- Main cross member at each corner of a low cart, between the central tunnel and the outer end.
- x starts at the tunnel wall; heights are from the floor.
- A steel rail bar, 40 mm wide, is welded on top, underside at 307, and ends at x = 408.
- The leg's top meets it from below at 247, centred on x = 328. A lengthwise beam, 40 mm high, joins its flank there.
- Worst load: 180 N m of vertical bending at the tunnel end, from a 150 kg fixture off centre.
- At the front corners a limit switch hangs on the front face, on two M4 screws at x = 384 and 402, height 277. A plastic plug closes the outer end after welding, before the switch goes on, so nobody can then reach behind that face.
- The cart's mass counts, as it is towed all day.
- 800 a year.

Height and width follow from the neighbours: 60 mm between leg and rail bar, and 40 mm to match the bar. Rectangular steel tube of 60 x 40 mm is stock, so the part is one saw cut to 408 mm.

The wall is my choice. With 2 mm the section modulus is about 6,140 mm³, and 180 N m gives 29 MPa even before the rail bar on top helps. A solid bar would only add mass. Thinner tube would be harder to weld to the thick bar without burning through.

The switch's screws need threads in a closed 2 mm wall. I drill two 6 mm holes, countersunk to 8 mm, for blind rivet nuts that are set from outside and lie flush under the switch. 

All four beams get the holes, which keeps them one part. The cart is powder-coated as a whole.

The model, in FreeCAD:

```python
"""Stub beam. x starts at the tunnel wall; z = 0 is the tube's middle, 277 above the floor; the switch's face looks toward -y."""

import FreeCAD as App
import Part
from FreeCAD import Vector

TUBE = 40
TUBE_WALL = 2
BEAM_Z, BAR_Z, BAR_X, TUNNEL_X = 247, (307, 322), 635, 227
STUB_H = BAR_Z[0] - BEAM_Z
LIMIT_X = 620
LIMIT_SCREWS = [(x, BEAM_Z + STUB_H / 2) for x in (-9, 9)]
RIVET_NUT_D = 6
Y = Vector(0, 1, 0)


def rounded_bar(length, width, height, r):
    """A bar along x, centred on the x axis, with its four long edges rounded."""
    bar = Part.makeBox(length, width, height, Vector(0, -width / 2, -height / 2))
    long_edges = [e for e in bar.Edges if e.BoundBox.XLength > length / 2]
    return bar.makeFillet(r, long_edges)


def square_tube(length, height=TUBE):
    outside = rounded_bar(length, TUBE, height, 2 * TUBE_WALL)
    inside = rounded_bar(length, TUBE - 2 * TUBE_WALL, height - 2 * TUBE_WALL, TUBE_WALL)
    return outside.cut(inside)


beam = square_tube(BAR_X - TUNNEL_X, STUB_H)
nuts = [LIMIT_X - TUNNEL_X + x for x, _ in LIMIT_SCREWS]
for x in nuts:
    hole = Part.makeCylinder(RIVET_NUT_D / 2, TUBE, Vector(x, -TUBE, 0), Y)
    countersink = Part.makeCone(RIVET_NUT_D / 2 + 1, RIVET_NUT_D / 2, 1, Vector(x, -TUBE / 2, 0), Y)
    beam = beam.cut(hole).cut(countersink)

result = beam.removeSplitter()
Part.show(result)
```
